- Supports one end of the front hinge of a drone's canopy.
- Datum: z = 0 on the deck; x points outward, y along the body.
- Deck: two M3 screws go down into the rail beneath at x = −2.75, y = ±9, with button heads 5.7 mm across. The deck ends at x = 2.75.
- Hinge: axis along x at y = 0, z = 19.5. A shoulder screw, 4 mm shoulder and M3 thread, enters from outside. The canopy's bush turns on it and begins at x = 7.45.
- Load: half of a canopy lighter than 0.4 kg; allow a 20 N knock at the hinge in any direction.
- Sheltered, but damp.
- 240 a year, the same for both sides.

The hinge lies outboard of the deck's edge, so the post must overhang while its screws stay over the rail. An inverted T does this, milled as one profile from 6061 aluminium and cut from its carrier. Bent sheet would offer too little thread for the hinge screw.

The post is 14.5 mm thick along the hinge. Its outer face at x = 7.25 seats the screw's shoulder and leaves 0.2 mm to the bush.

The column is 7 mm wide and 23.5 mm high. A 20 N knock along the body bends it by 20 × 16.5 = 330 N·mm above the foot, or 2.8 MPa. The width is set by the thread, not the load.

The foot is 26 mm long and 3 mm thick, with two 3.4 mm holes. At y = ±9 the screw heads just clear the 2.5 mm fillets beside the column. The profile is symmetric fore and aft, so one part serves both sides.

The part in CadQuery (millimetres):

```python
"""Canopy post. Carries one end of the canopy's hinge; it stands on z = 0 about its middle."""

import cadquery as cq

CLEAR = {2: 2.4, 3: 3.4, 4: 4.5}
RAIL_IN, RAIL_T, RAIL_H = 74, 11, 38
RAIL_MID = RAIL_IN + RAIL_T / 2
POST_SCREW_Y = (103, 121)
DECK_T = 1.5
DECK_TOP = RAIL_H + DECK_T
CANOPY_HINGE = (-112, 59)
POST_X, POST_W, POST_FOOT, POST_TOP = (75, 89.5), 7, 3, 63


def both_sides(half):
    """A closed outline from its half at +x."""
    return [*half, *[(-x, y) for x, y in reversed(half) if x]]


half, span = (POST_X[1] - POST_X[0]) / 2, (POST_SCREW_Y[1] - POST_SCREW_Y[0]) / 2
high, axis = POST_TOP - DECK_TOP, CANOPY_HINGE[1] - DECK_TOP
post = (
    cq.Workplane("YZ")
    .polyline(both_sides([(span + 4, 0), (span + 4, POST_FOOT), (POST_W / 2, POST_FOOT), (POST_W / 2, high)]))
    .close()
    .extrude(half, both=True)
    .edges("|X")
    .filter(lambda e: e.Center().z > 1 and abs(e.Center().y) < POST_W)
    .fillet(2.5)
)
post = post.copyWorkplane(cq.Workplane("YZ", origin=(half, 0, axis))).hole(3, 2 * half)
post = (
    post.copyWorkplane(cq.Workplane("XY", origin=(0, 0, POST_FOOT)))
    .pushPoints([(RAIL_MID - sum(POST_X) / 2, s * span) for s in (1, -1)])
    .hole(CLEAR[3], POST_FOOT)
)

result = post
```
